Each cart has two inductive switches that end its travel, 80 a year in all. Design one bracket that holds either of them, simply turned round.

Datum: the underside of a 50 mm wide frame beam, midway between two M6 threads that are 30 mm apart across the cart. The switch has an M30 x 1.5 barrel with 57 mm of thread, starting 1 mm above its face, and two nuts, 36 across flats and 5 thick. It stands upright 80 mm along the track from the datum, with its face 162 mm down. A steel flag passes 10 mm below that face. Plug and lead leave upward, beside the beam.

The switching point must be adjustable by a few millimetres along the track, and the gap in height. It sees vibration, dust and the odd knock.

The lead must rise past the beam, so the bracket is a Z: a foot under the beam, a leg down, and a shelf that carries the switch 80 mm to the side.

The shelf lies 124 to 127 mm down, which grips the barrel 35 mm above its face. Thread is left on both sides of the nuts, so the gap to the flag is set by turning them. The 30.5 mm hole lets the barrel through freely. The nuts' corners clear the upright leg by about 16 mm.

Two slots, 16 x 6.6, run along the track and give the M6 bolts 5 mm of adjustment each way.

It is S235, 3 mm thick and 50 wide, laser-cut and bent twice. That width seats both bolts and keeps the long leg from swaying. Zinc plating leaves the clamped faces thin and even, where paint would creep under the bolts.

CAD program (CadQuery, mm):

```python
"""Switch bracket.

The origin is on the foot's underside, 3 mm below the datum; x runs along the track toward the switch, z up.
"""

import cadquery as cq

M6_HOLE = 6.6
SWITCH_T = 3
SWITCH_W = 50
SWITCH_DROP = 124
SWITCH_REACH = 80
SWITCH_BOLTS = 30
SWITCH_FOOT, SWITCH_KNEE, SWITCH_TIP = -22, 42, 106
SWITCH_SLOT, SWITCH_HOLE = (16, M6_HOLE), 30.5

web_back, web_front = SWITCH_KNEE - SWITCH_T / 2, SWITCH_KNEE + SWITCH_T / 2
section = [
    (SWITCH_FOOT, 0),
    (web_back, 0),
    (web_back, -SWITCH_DROP),
    (SWITCH_TIP, -SWITCH_DROP),
    (SWITCH_TIP, SWITCH_T - SWITCH_DROP),
    (web_front, SWITCH_T - SWITCH_DROP),
    (web_front, SWITCH_T),
    (SWITCH_FOOT, SWITCH_T),
]

inner_bends = cq.selectors.NearestToPointSelector(
    (web_back, 0, 0)
) + cq.selectors.NearestToPointSelector((web_front, 0, SWITCH_T - SWITCH_DROP))
outer_bends = cq.selectors.NearestToPointSelector(
    (web_front, 0, SWITCH_T)
) + cq.selectors.NearestToPointSelector((web_back, 0, -SWITCH_DROP))

bracket = (
    cq.Workplane("XZ")
    .polyline(section)
    .close()
    .extrude(SWITCH_W / 2, both=True)
    .edges(inner_bends)
    .fillet(SWITCH_T)
    .edges(outer_bends)
    .fillet(2 * SWITCH_T)
)

slots = (
    cq.Workplane("XY")
    .rarray(1, SWITCH_BOLTS, 1, 2)
    .slot2D(*SWITCH_SLOT)
    .extrude(SWITCH_T)
)
switch_hole = (
    cq.Workplane("XY", origin=(SWITCH_REACH, 0, 0))
    .circle(SWITCH_HOLE / 2)
    .extrude(-2 * SWITCH_DROP)
)

result = bracket.cut(slots).cut(switch_hole)
```
